The nose of a quadcopter's lower deck is a 3 mm laminate plate with slots cut in it for the camera's holders. It needs backing across its two front standoffs.

- The part lies flat against the deck's underside.
- The standoffs' M3 screws pass up through it, 63 mm apart. They are 12 mm long and need at least 6 mm of thread above the deck.
- The deck's front edge is 15 to 17.5 mm ahead of the screws' line, and the part should not stick out past it.
- A 100 N knock on the nose reaches the two standoffs, about 50 N each.
- It adds weight at the far end of the craft, so it should be light.
- Demand is 2,000 a year.

Screw length limits the thickness. A 12 mm screw through 3 mm of deck leaves 9 mm, of which 6 mm must be thread. At 2.5 mm the lip leaves 6.5 mm.

Laid loose under the deck, it adds 2.5³ / 3³ = 58 % to the bending stiffness of an equally wide strip of it. That is worth having where slots have weakened the plate.

The lip is one band of phenolic laminate from screw to screw, so the standoffs are also tied together in a second layer. Its front edge follows the deck's nose, a little behind it. Two windows take out the middle of the band and leave a bridge 5 mm wide on the centre line. Their corners have a 1.5 mm radius, which the router's cutter can follow. The screw holes are 3.2 mm.

The model, in build123d:

```python
"""Front lip. The origin is the middle of the craft, 111 mm behind the screws' line, on the lip's underside. The nose points to -y, and +z is up, toward the deck."""

from build123d import *

LIP_T = 2.5
M3_HOLE = 3.2
FRONT_POST = (31.5, -111)
FRONT_LIP = [(0, -127, 12), (9, -125, 12), (29, -125, 9), (36.5, -111, 6), (32, -103.5, 4), (0, -112, 4)]
FRONT_LIP_WINDOW = [(2.5, -122, 1.5), (16, -121, 1.5), (23, -109.5, 1.5), (2.5, -115, 1.5)]


def outline(corners, plane=Plane.XY):
    """A face through corners (x, y) or (x, y, radius)."""
    with BuildSketch(plane) as sketch:
        Polygon(*[c[:2] for c in corners], align=None)
        for x, y, *radius in corners:
            if radius and radius[0]:
                fillet(sketch.vertices().sort_by_distance((x, y, 0))[0], radius[0])
    return sketch.sketch


def both_halves(half):
    """The corners of a right half, closed by their mirror image."""
    return half + [(-x, *rest) for x, *rest in reversed(half) if x]


def pair(point):
    x, y = point
    return [(x, y), (-x, y)]


with BuildPart() as lip:
    extrude(outline(both_halves(FRONT_LIP)), LIP_T, dir=(0, 0, 1))
    for way in (1, -1):
        extrude(outline([(way * x, y, r) for x, y, r in FRONT_LIP_WINDOW]), LIP_T, dir=(0, 0, 1), mode=Mode.SUBTRACT)
    with Locations(*pair(FRONT_POST)):
        Hole(M3_HOLE / 2)

result = lip.part
```
